- The main fin block of a fanless server cooler, 30,000 a year. It sheds about 160 W of the chip's 400 W.
- Air at 35 °C arrives along x at 3 m/s; the block may cost it 100 Pa.
- Datum: x from the middle, y up from the hot base plate, z from the front face.
- The plate below reaches x = ±60. Plate and pipes are sealed and hold water: joints under 170 °C. Duct roof at y = 60.9.
- Seven 6 mm heat pipes run straight through along z and must heat the fins: x = 0 at y = 45.5, x = ±27.4 at y = 39, x = ±16 and ±38.8 at y = 52.
- Their flattened lower legs, 7.4 x 3.5, lie on the plate at the same x, from y = 0.2 to 3.7.
- Neighbouring fin blocks stand at z = 0 and z = 34.5 and hook on at the top, in 6 wide rows at x = 0 and ±27.4.
- Technicians lift the whole cooler, 0.8 kg, by this block.

Pressure settles the spacing. Fins of 0.3 at 1.5 pitch leave gaps of 1.2. The air speeds up to 3.75 m/s, and friction takes 12 x 1.9e-5 x 0.12 x 3.75 / 0.0012² = 71 Pa. Gaps of 0.9 would go over 100.

So 23 fins fill the 34.5 of depth, each the plate's full 120 long and 59 high. Heated only at the foot, such a fin would work at about a third of its area, so all seven pipes pass through soldered collars higher up. Each 6.15 hole has a notch above it for the paste, and the collar follows both.

At the foot, arches of 8 x 3.9 clear the flat legs. The flanges beside them give 64 of soldered length per fin, or 2,200 mm² over the pack, ample for an 8 N lift.

Three folded rows on top tie the fins together and keep their spacing under a hand. The tiny hooks that lock each row to the next fin, and to the neighbouring blocks, are left undrawn. Slits beside each row let it fold cleanly. The fins are aluminium 1050, stamped and zipped in a progressive die, then nickel plated for the solder.

The part in CadQuery (millimetres):

```python
"""Middle fins."""

import cadquery as cq

LENGTH = 120
HEIGHT = 64
RIM_T, FRAME_T = 1.5, 2.5
PAD_PROUD = 1
GREASE = (64.5, 63, 0.1)  # thermal grease between the chip and the base plate
PROCESSOR = (75, 72, 8)  # the server's own chip, as high as it stands in its socket
PAD_Z = PROCESSOR[2] + GREASE[2]
FRAME_Z = PAD_Z + PAD_PROUD
DECK_Z = FRAME_Z + FRAME_T + RIM_T
FIN_T, FIN_PITCH, FIN_R = 0.3, 1.5, 3
FIN_H = PAD_Z + HEIGHT - DECK_Z
MIDDLE_FINS = 23
WAIST_X = 47
STRIP_W, SLIT_W, SLIT_H = 6, 0.6, 1.5  # locking flanges on top, and their relief slits
ARCH_W, ARCH_H, ARCH_R = 8, 3.9, 1.8  # over the flat pipe legs
PASTE_W, PASTE_TOP = 1.3, 5.3  # notch in the top of each pipe hole; filled with paste, it holds the solder for the gap round the pipe
PIPE_D = 6
COLLAR_D = PIPE_D + 0.15  # room for solder
LOW_X, PIPE_STEP = 27.4, 11.4
LOW_H, CENTRE_H, TALL_H = 39, 45.5, 52  # upper legs over the base plate
LOW_XS = [-LOW_X, LOW_X]
TALL_XS = [x + side * PIPE_STEP for x in LOW_XS for side in (-1, 1)]
PIPES = {0: CENTRE_H, **{x: LOW_H for x in LOW_XS}, **{x: TALL_H for x in TALL_XS}}


def fin_layout(x0, x1):
    """The pipes that pass a fin in collars, and its flanges (from, to, height) on top and at the foot."""
    pipes = sorted(x for x in PIPES if x0 < x < x1)
    collars = [(x, PIPES[x]) for x in pipes]
    strips = [(x - STRIP_W / 2, x + STRIP_W / 2, FIN_H) for x in pipes if x not in TALL_XS]
    ends = [x0, *(x + side * ARCH_W / 2 for x in pipes for side in (-1, 1)), x1]
    feet = [(a, b, 0) for a, b in zip(ends[::2], ends[1::2])]
    return collars, strips, feet


def fin_outline(x0, x1):
    """One fin from x0 to x1: an arch over each lower pipe leg."""
    collars, strips, _ = fin_layout(x0, x1)
    arches = (
        cq.Workplane("XY")
        .pushPoints([(x, 0) for x, _ in collars])
        .box(ARCH_W, 2 * ARCH_H, FIN_T, centered=(True, True, False))
        .edges("|Z")
        .fillet(ARCH_R)
    )
    slits = (
        cq.Workplane("XY")
        .pushPoints([(x, FIN_H) for a, b, _ in strips for x in (a - SLIT_W / 2, b + SLIT_W / 2)])
        .rect(SLIT_W, 2 * SLIT_H)
        .extrude(FIN_T)
    )
    return (
        cq.Workplane("XY")
        .box(x1 - x0, FIN_H, FIN_T, centered=False)
        .translate((x0, 0, 0))
        .edges("|Z and >Y")
        .filter(lambda e: abs(e.Center().x) >= WAIST_X)
        .fillet(FIN_R)
        .cut(arches)
        .cut(slits)
    )


def keyholes(collars, height, grow=0):
    """Pipe holes about their axes, each with the paste notch open to it."""
    notches = (
        cq.Workplane("XY")
        .pushPoints([(x, y + PASTE_TOP / 2) for x, y in collars])
        .slot2D(PASTE_TOP + 2 * grow, PASTE_W + 2 * grow, 90)
        .extrude(height)
    )
    return cq.Workplane("XY").pushPoints(collars).circle(COLLAR_D / 2 + grow).extrude(height).union(notches)


def fin_pack(x0, x1, count):
    """Like fins stacked along z; flanges and collars reach from each to the next."""
    collars, strips, feet = fin_layout(x0, x1)
    depth = count * FIN_PITCH
    # the die draws a collar only all round its hole, so it does not run out at the notch
    pack = keyholes(collars, depth, FIN_T)
    for a, b, high in strips + feet:
        flange = cq.Workplane("XY").box(b - a, FIN_T, depth, centered=False)
        pack = pack.union(flange.translate((a, max(high - FIN_T, 0), 0)))
    fin = fin_outline(x0, x1)
    fins = cq.Workplane("XY").newObject(
        [fin.solids().val().moved(cq.Location((0, 0, k * FIN_PITCH))) for k in range(count)]
    )
    return pack.union(fins).cut(keyholes(collars, depth))


MIDDLE = (-LENGTH / 2, LENGTH / 2, MIDDLE_FINS)

result = fin_pack(*MIDDLE)
```
